Under a pool robot, a charging socket needs a cover that keeps water and grit off its contacts down to 2.5 m, and that cannot get lost. Take the socket's face as datum, with depth into the socket as positive. The socket is 6.3 mm across and 10 mm deep, with a 2.45 mm centre pin that starts 2 mm down; its face is 18 mm across.

It sits in a recess 20 mm wide that ends 13 mm from the socket's axis on one side, and nothing may stand more than 3 mm proud of the face. On the other side, 22 mm away, is a boss 4.8 mm across, from +2 to +0.5 mm, closed by a 9 mm washer. Wet fingers open it before every charge. 50,000 a year.

Cap, seal and tether can be one piece if the material stretches and stands chlorine, so it is pressed in silicone. The plug is 6.2 mm across and 5 mm long, with two round ribs of 7 mm. In the 6.3 mm socket each rib is squeezed by 0.35 mm a side; the second backs up the first. A 2.5 mm hole up its middle takes the pin, and the flange closes that hole.

The flange is 16 mm square and 2 mm thick, so it stays inside the recess and 1 mm short of the height limit. Depth pushes it on. A tab reaches 11.5 mm from the axis, for a wet fingertip. In a recess that ends at 13 mm no fingertip gets behind it: the end wall is only 1.5 mm away and the tab lies 1 mm below the rim, so it takes a fingernail. The designer of the pod's tub, which holds the recess, is therefore asked to run it on at that end from 13 to 21 mm from the axis, which leaves a fingertip 9.5 mm. This must be done before the cap is made. The tub has room for this: its side lies 26.5 mm from the axis, 5.5 mm beyond the longer recess.

The tether is 5 mm wide and 1.3 mm thick and rises to an eye of 5.1 mm, which fits loosely round the boss under the washer. It can turn there, and the washer does not crush it. The ribs are stripped from the mould by stretching.

CAD program (FreeCAD, mm):

```python
"""Port cap. A ribbed plug for the charging socket, whose flange lies on z = 0, with a tab to pull and a tether."""

import FreeCAD as App
import Part
from FreeCAD import Vector

WASHER_D = 9
PORT_X = -22
TETHER_D, TETHER_H = 4.8, 1.5


def bore(d, z0, z1, x=0.0):
    return Part.makeCylinder(d / 2, abs(z1 - z0), Vector(x, 0, min(z0, z1)))


def slab(profile, y0, y1):
    """A profile (x, z) drawn out along Y."""
    points = [Vector(x, y0, z) for x, z in profile]
    return Part.Face(Part.makePolygon(points + points[:1])).extrude(Vector(0, y1 - y0, 0))


def turned(*runs, x=0.0):
    """A solid of revolution about the upright at x. A run is a point (r, z), or the three points of an arc."""
    points = [[Vector(x + r, 0, z) for r, z in (run if isinstance(run[0], tuple) else [run])] for run in runs]
    edges = []
    for run, following in zip(points, points[1:] + points[:1]):
        if len(run) == 3:
            edges.append(Part.Arc(*run).toShape())
        if (run[-1] - following[0]).Length > 1e-6:
            edges.append(Part.makeLine(run[-1], following[0]))
    return Part.Face(Part.Wire(edges)).revolve(Vector(x, 0, 0), Vector(0, 0, 1), 360)


def rounded_plate(size, r, x=0.0):
    """A square plate about x with rounded corners, from z = -2 up to z = 0."""
    plate = Part.makeBox(size, size, 2, Vector(x - size / 2, -size / 2, -2))
    return plate.makeFillet(r, [e for e in plate.Edges if e.BoundBox.ZLength > 1])


TETHER_T, TETHER_RUN = TETHER_H - 0.2, [(10.5, -2), (15.5, 0.6), (-PORT_X, 0.6)]

under = [(6, -2), *TETHER_RUN]
cap = rounded_plate(16, 4).fuse(rounded_plate(7, 2, x=-8)).removeSplitter()
cap = cap.fuse(turned((0, 0), (3.1, 0), *(((3.1, z - 0.8), (3.5, z), (3.1, z + 0.8)) for z in (1.8, 3.8)), (2.8, 5), (0, 5)))
cap = cap.cut(bore(2.5, 0, 5))
cap = cap.fuse(slab(under + [(x, z + TETHER_T) for x, z in under[::-1]], -2.5, 2.5))

washer_z = TETHER_RUN[-1][1]
cap = cap.fuse(bore(WASHER_D, washer_z, washer_z + TETHER_T, x=-PORT_X))
cap = cap.cut(bore(TETHER_D + 0.3, washer_z, washer_z + TETHER_T, x=-PORT_X))

result = cap.removeSplitter()
Part.show(result)
```
